- Drives a hollow rod up and down by air at up to 6.9 bar.
- Datum: lower end of the cylinder, z 0, and its axis; mm.
- Cylinder: 63 H7. The piston stops against its roof at z 21 and on the base at z 4.5, after 6 mm of travel.
- Air holes end at z 7.15 (lower) and begin at z 17.35 (upper); the seal must never reach them.
- Rod: 17.9 across, coned to 17.0 over its last 1.2 mm, its shoulder at z 17 when up, then an M15 × 0.75 thread and a 13.9 tail. The nut is 20 across flats and 4 high, tightened to 20 N m from below.
- Six springs, 10 across, at radius 21.5, push from below; their upper ends stand at z 17.5 when up.
- Force: 1,975 N down, 2,045 N up from air, plus up to 298 N of spring.
- Need: 500 a year.

The two stops and 6 mm of travel fix the height at 10.5 mm, so everything has to nest inside it. I turn and bore the piston from 7075-T6 bar in one chucking, which keeps the outside true to the rod's seat, then face it and drill it for the springs.

The outside is 62.8 mm, with one O-ring groove placed so that it stays about 0.5 mm from either air hole. The rod enters a socket 4 mm deep, with its own O-ring groove. A 2 mm web is clamped between shoulder and nut. The shoulder bears on 48 mm², and the nut's preload of about 6.7 kN presses it with 140 MPa; 7075 would take twice that.

The nut sits in a 30 mm recess that admits a socket. The spring pockets are 7 mm deep and leave 3 mm above them. A raised ring, 26 mm across, meets the roof, so air can spread over the rest of the crown.

The part in build123d (millimetres):

```python
"""Piston. Its underside is z 0 here; in the cylinder that face stands at z 10.5 when up and z 4.5 when down."""

import math
from build123d import *

BREAK = 0.3  # edge breaks and the lead-ins of holes
BORE_D = 63
ROOF_Z = 21
ROD_D = 18
STROKE = 6  # of the piston
SPIGOT_H = 4.5
PISTON_D, PISTON_H, CROWN_D = BORE_D - 0.2, ROOF_Z - STROKE - SPIGOT_H, BORE_D - 4
LAND_Z, LAND_H = 1.75, 6
STOP_D, STOP_H, ROD_SEAT_H = 26, 0.5, 4
ROD_THREAD_D = 15
WEB_H, WEB_BORE = 2, ROD_THREAD_D + 0.1  # clamped between the rod's shoulder and the nut
NUT_ROOM_D, NUT_ROOM_H = 30, PISTON_H - ROD_SEAT_H - WEB_H  # takes a deep socket over the rod's tail
SPRING_R, SPRING_ANGLES, SPRING_POCKET_D, SPRING_POCKET_H = 21.5, range(0, 360, 60), 10.5, 7
PISTON_SEAL = (58, 2.5, 58.8, 3.15, LAND_Z + LAND_H / 2)
JOINT_SEAL = (ROD_D, 1.5, 20.3, 2, PISTON_H - ROD_SEAT_H / 2)


def around(angles, x=0, y=0, z=0):
    """The place (x, y, z) in the frame of each of these directions, with x along it."""
    return [Rot(0, 0, a) * Pos(x, y, z) for a in angles]


def groove(seal, d):
    """Corners of an O-ring's groove in a face of diameter d, from below."""
    _, _, root, width, z = seal
    return [(d / 2, z - width / 2), (root / 2, z - width / 2), (root / 2, z + width / 2), (d / 2, z + width / 2)]


def turned(profile):
    """The solid that a profile of (radius, height) sweeps about z."""
    with BuildPart() as solid:
        with BuildSketch(Plane.XZ):
            Polygon(*profile, align=None)
        revolve(axis=Axis.Z)
    return solid.part


def point_length(d):
    """Height of a 118 degree drill point."""
    return d / 2 / math.tan(math.radians(59))


def drilled(*steps, lead=BREAK, point=True):
    """The room of a hole that runs down from z = 0: steps of (diameter, depth), a lead-in and a drill point."""
    r, z = steps[0][0] / 2, -lead
    profile = [(0, 0), (r + lead, 0)] if lead else [(0, 0)]
    for d, depth in steps:
        profile += [(d / 2, z), (d / 2, -depth)]
        z = -depth
    return turned(profile + [(0, z - point * point_length(steps[-1][0]))])


r, crown, hub, seat, web, room = PISTON_D / 2, CROWN_D / 2, STOP_D / 2, ROD_D / 2, WEB_BORE / 2, NUT_ROOM_D / 2
land_top, crown_top, shoulder = LAND_Z + LAND_H, PISTON_H - STOP_H, PISTON_H - ROD_SEAT_H
with BuildPart() as piston:
    with BuildSketch(Plane.XZ):
        Polygon((web, NUT_ROOM_H), (room, NUT_ROOM_H), (room, BREAK), (room + BREAK, 0), (crown, 0), (crown, LAND_Z),
                (r - BREAK, LAND_Z), (r, LAND_Z + BREAK), *groove(PISTON_SEAL, PISTON_D), (r, land_top - BREAK),
                (r - BREAK, land_top), (crown, land_top), (crown, crown_top), (hub, crown_top), (hub, PISTON_H),
                (seat + BREAK, PISTON_H), (seat, PISTON_H - BREAK), *groove(JOINT_SEAL, ROD_D)[::-1],
                (seat, shoulder), (web, shoulder), align=None)
    revolve(axis=Axis.Z)
    with Locations(*[p * Rot(180, 0, 0) for p in around(SPRING_ANGLES, SPRING_R)]):
        add(drilled((SPRING_POCKET_D, SPRING_POCKET_H), point=False), mode=Mode.SUBTRACT)

result = piston.part
```
